A toy quadcopter's folding arm is made in two halves, and this upper one holds the motor, turns on the body's pivot post and covers two 0.5 mm leads between them. Measured from the pivot axis and the plane where the halves meet (z 0), the post is 3.1 mm across at z 3.8, where the body's fixed face lies, and tapers by 0.6° a side downward; the motor, a 6.0 mm can with its shaft up, stands 16.8 mm out. The lower half brings a tongue 1.1 mm wide and 1.1 mm high at 7.05 to 8.15 mm, and a strap 4.6 mm beyond the motor's axis with a 2.1 mm wide window that ends at z 2.1. The lower half's floor round the post lies at z -2.1, and behind the hub, outside the arm's swing, the body's wall stands 5.0 mm from the pivot axis. A child's twist puts 20 N sideways on the motor, its thrust is only 0.13 N, and 400,000 arms are built a year.

The motor must sit firmly without glue or screws. Four ribs on a 5.9 mm circle grip its 6.0 mm can, and a 1.2 mm roof stops it at the top. Four windows between the ribs let the propeller's wash reach the can. They are open to the top, so the mould needs no side cores for them.

ABS, injection-moulded, suits both the press fit and the bearing. A sleeve 5.6 mm long runs on the post with 0.15 mm of play and 0.1 mm under the body's face.

The beam is 3.6 mm wide round a 1.3 mm channel, which also takes the tongue. Two pairs of ribs leave 1.0 mm between them, just the width of the two leads, so these stay put while the arm is closed. A sloped catch, 2.0 mm wide, reaches 0.3 mm past the strap's inner face. Its top is at z 1.95, 0.15 mm below the window's end.

The part in CadQuery (millimetres):

```python
"""Arm top. The pivot axis is at x = y = 0; the plane where the halves meet, z 0 in the brief, is at z = 18.4 here."""

import math
import cadquery as cq

WALL = 1.0
DRAFT = 1.0
SLIGHT_DRAFT = 0.6
INSIDE_R = 0.4
ARM_LENGTH = 16.8
CAP_Z0 = 22.2
DOG_R = 5.8
DOG_ANGLE = 30
POST_D = 3.1
POST_PLAY = 0.15
HUB_PLAY = 0.1
HUB_R = 4.8
ARM_SEAM_Z = 18.4
ARM_Z1 = CAP_Z0 - HUB_PLAY
BEAM_W, CHANNEL_W = 3.6, 1.3
SLEEVE_D, SLEEVE_Z0 = 5.2, 16.5
CLIP_X, CLIP_R = (5.8, 10.5), 0.45
POD_R, POD_Z1, POD_ROOF = 4.2, 26.8, 1.2
WINDOW_W, WINDOW_Z0 = 3.1, 22.6
POD_MOUTH_D = 3.6
LOOP_X = 4.6
LOOP_GAP = 2.3
CATCH_Z = 20.35
BARB = 0.3
MOTOR_D = 6.0
MOTOR_Z1 = POD_Z1 - POD_ROOF
MOTOR_GRIP = 0.1
MOTOR_PLAY = 0.1
SEAT_RIB_R = 0.45
LEAD_D = 0.5


def polar(radius, angle):
    return radius * math.cos(math.radians(angle)), radius * math.sin(math.radians(angle))


def lean(height, draft=DRAFT):
    """How far a drafted wall leans over that height."""
    return height * math.tan(math.radians(draft))


def level(z):
    return cq.Workplane("XY", origin=(0, 0, z))


def block(x0, x1, y0, y1, z0, z1, draft=DRAFT):
    """A block that has its full size at z0 and tapers toward z1."""
    return (
        cq.Workplane("XY", origin=((x0 + x1) / 2, (y0 + y1) / 2, z0))
        .rect(x1 - x0, y1 - y0)
        .extrude(z1 - z0, taper=draft)
    )


def cone(r0, r1, z0, z1):
    """A cone about z with radius r0 at z0 and r1 at z1."""
    return cq.Workplane(
        obj=cq.Solid.makeCone(r0, r1, abs(z1 - z0), cq.Vector(0, 0, z0), cq.Vector(0, 0, z1 - z0))
    )


def drum(radius, z0, z1, draft=DRAFT):
    """A cylinder about z that has its full radius at z0 and tapers toward z1."""
    return cone(radius, radius - lean(abs(z1 - z0), draft), z0, z1)


def rounded(solid):
    """The solid with the edges of its top face rounded: a room's inside corners."""
    return solid.faces(">Z").edges().fillet(INSIDE_R)


AT_MOTOR = (ARM_LENGTH, 0, 0)


def hub_dog(z):
    """The upper part of the ridge at the beam's root, from the seam to z. Its lower part, on the other half, meets the body when the arm is folded."""
    return (
        level(ARM_SEAM_Z)
        .polyline([(HUB_R / 2, 0), (DOG_R, 0), polar(DOG_R, DOG_ANGLE), polar(HUB_R / 2, DOG_ANGLE)])
        .close()
        .extrude(z - ARM_SEAM_Z, taper=SLIGHT_DRAFT)
    )


def arm_top_skin():
    return (
        drum(POD_R, ARM_SEAM_Z, POD_Z1)
        .faces(">Z").edges().fillet(0.4)
        .translate(AT_MOTOR)
        .union(drum(HUB_R, ARM_SEAM_Z, ARM_Z1, SLIGHT_DRAFT))
        .union(block(0, ARM_LENGTH, -BEAM_W / 2, BEAM_W / 2, ARM_SEAM_Z, ARM_Z1, SLIGHT_DRAFT))
        .union(hub_dog(ARM_Z1))
    )


def pod_windows():
    """Four windows that show the can; the pod's roof hangs on the fingers between them."""
    flare = lean(POD_Z1 + 1 - WINDOW_Z0, 3)
    window = (
        cq.Workplane("YZ", origin=(MOTOR_D / 2 - 0.6, 0, 0))
        .polyline([
            (-WINDOW_W / 2, WINDOW_Z0),
            (WINDOW_W / 2, WINDOW_Z0),
            (WINDOW_W / 2 + flare, POD_Z1 + 1),
            (-WINDOW_W / 2 - flare, POD_Z1 + 1),
        ])
        .close()
        .extrude(POD_R)
        .edges("|X").edges("<Z").fillet(0.7)
        .cut(drum(MOTOR_D / 2 - 0.05, WINDOW_Z0, POD_Z1 + 1, 3))
    )
    return [window.rotate((0, 0, 0), (0, 0, 1), angle).translate(AT_MOTOR) for angle in (45, 135, 225, 315)]


def motor_seat():
    """Room for the 615 motor's 6 mm can, which is pressed between four ribs up to the pod's roof."""
    depth = MOTOR_Z1 - ARM_SEAM_Z
    ribs = (
        level(ARM_SEAM_Z)
        .polarArray((MOTOR_D - MOTOR_GRIP) / 2 + SEAT_RIB_R, 0, 360, 4)
        .circle(SEAT_RIB_R)
        .extrude(depth)
    )
    return (
        drum((MOTOR_D + MOTOR_PLAY) / 2 + lean(depth, SLIGHT_DRAFT), ARM_SEAM_Z, MOTOR_Z1, SLIGHT_DRAFT)
        .cut(ribs)
        .union(cone(MOTOR_D / 2 + 0.25, MOTOR_D / 2 - 0.15, ARM_SEAM_Z, ARM_SEAM_Z + 0.6))
        .union(level(ARM_SEAM_Z).circle(POD_MOUTH_D / 2).extrude(POD_Z1 - ARM_SEAM_Z))
    )


def make_arm_top():
    # Room for the leads in hub and beam, and the sleeve that turns on the post
    arm = (
        arm_top_skin()
        .cut(rounded(drum(HUB_R - WALL, ARM_SEAM_Z, ARM_Z1 - WALL)))
        .cut(rounded(block(0, ARM_LENGTH, -CHANNEL_W / 2, CHANNEL_W / 2, ARM_SEAM_Z, ARM_Z1 - WALL, 0)))
        .cut(drum(CHANNEL_W / 2 + 0.4, ARM_SEAM_Z, ARM_Z1 - WALL).translate((HUB_R - WALL - 0.2, 0, 0)))
        .union(drum(SLEEVE_D / 2, ARM_Z1 - WALL, SLEEVE_Z0, SLIGHT_DRAFT))
    )
    # Two pairs of ribs grip the leads in the beam while the lower half is put on
    clip = (
        level(ARM_SEAM_Z + WALL)
        .circle(CLIP_R)
        .extrude(ARM_Z1 - WALL / 2 - (ARM_SEAM_Z + WALL))
        .union(drum(CLIP_R, ARM_SEAM_Z + WALL, ARM_SEAM_Z + WALL / 2, 30))
    )
    for x in CLIP_X:
        for side in (-1, 1):
            arm = arm.union(clip.translate((x, side * (LEAD_D + CLIP_R), 0)))
    arm = (
        arm
        .cut(drum((POST_D + POST_PLAY) / 2, CAP_Z0, SLEEVE_Z0, SLIGHT_DRAFT))
        .cut(cone(POST_D / 2, POST_D / 2 + 0.4, ARM_Z1 - 0.4, ARM_Z1))
        .cut(motor_seat().translate(AT_MOTOR))
    )
    for window in pod_windows():
        arm = arm.cut(window)
    # Catch for the lower half's loop
    x0, x1 = ARM_LENGTH + POD_R - WALL / 2, ARM_LENGTH + LOOP_X + BARB
    catch = (
        cq.Workplane("XZ")
        .polyline([(x0, ARM_SEAM_Z), (x0 + 0.5, ARM_SEAM_Z), (x1, CATCH_Z - 0.4), (x1, CATCH_Z), (x0, CATCH_Z)])
        .close()
        .extrude(LOOP_GAP / 2 - 0.15, both=True)
    )
    return arm.union(catch)


result = make_arm_top()
```
